A hobby servo drives a robot's knee from one side. The shin also needs a pivot on the other side, in line with the output, where the servo has only its flat bottom cover. This piece gives the pivot its footing. The datum is the output axis on that bottom face.

- Servo bottom: 40.5 × 20 mm, from 10 mm on one side of the axis to 30.5 on the other.
- The case is closed by four 2 mm screws, 7 mm to either side of the long middle line, at 7 mm on the short side and 27.5 on the long side. Longer ones may replace them.
- The pivot is an M3 stud on the axis.
- The shin plate turns 2.5 mm from the servo's bottom, so nothing may reach it but the pivot.
- Load: 70 N across the pivot, with the hip servo stalled on one leg.
- Two a year.

There are 2.5 mm between servo and shin, so the carrier is a flat plate of 2 mm 5052-H32 and leaves 0.5 mm for the shin to turn. It has the servo's own outline, 40.5 × 20 mm with 2 mm corners, so it catches on nothing.

It uses the four screws that already close the case. Longer ones of the same kind hold carrier and cover together. The two near the pivot take most of the 70 N, up to about 27 N each. Their holes are countersunk, because a standing head would rub on the shin.

The stud is pressed into a 3 mm hole from the servo's side. Its head lies flush there and is trapped against the cover. The nearest countersink leaves 7.7 mm of solid sheet round the stud's centre.

The laser cuts the outline. The five holes are drilled in one jig, so the pivot lines up with the output through the case screws.

The part in build123d (millimetres):

```python
"""Pivot carrier. The origin is on the output axis, on the face toward the shin; the servo's bottom lies on z = 2."""

from build123d import *

HEAVY_STRIP = 2
M3 = 3
M2_CLEAR = 2.4
M2_SINK = 4.4
INSIDE_CORNER = 2
SERVO_L = 40.5
SERVO_W = 20
SERVO_NOSE = 10  # output to the near end
SERVO_TAIL = SERVO_L - SERVO_NOSE
SERVO_MID = SERVO_L / 2 - SERVO_NOSE
CASE_INSET = 3
CASE_HOLES = [(x, y * (SERVO_W / 2 - CASE_INSET)) for x in (CASE_INSET - SERVO_NOSE, SERVO_TAIL - CASE_INSET) for y in (-1, 1)]

with BuildPart() as carrier:
    with BuildSketch():
        with Locations((SERVO_MID, 0)):
            RectangleRounded(SERVO_L, SERVO_W, INSIDE_CORNER)
    extrude(amount=HEAVY_STRIP)
    Hole(M3 / 2)
    with Locations(Rot(180, 0, 0)), Locations(*CASE_HOLES):
        CounterSinkHole(M2_CLEAR / 2, M2_SINK / 2, HEAVY_STRIP, 90)

result = carrier.part
```
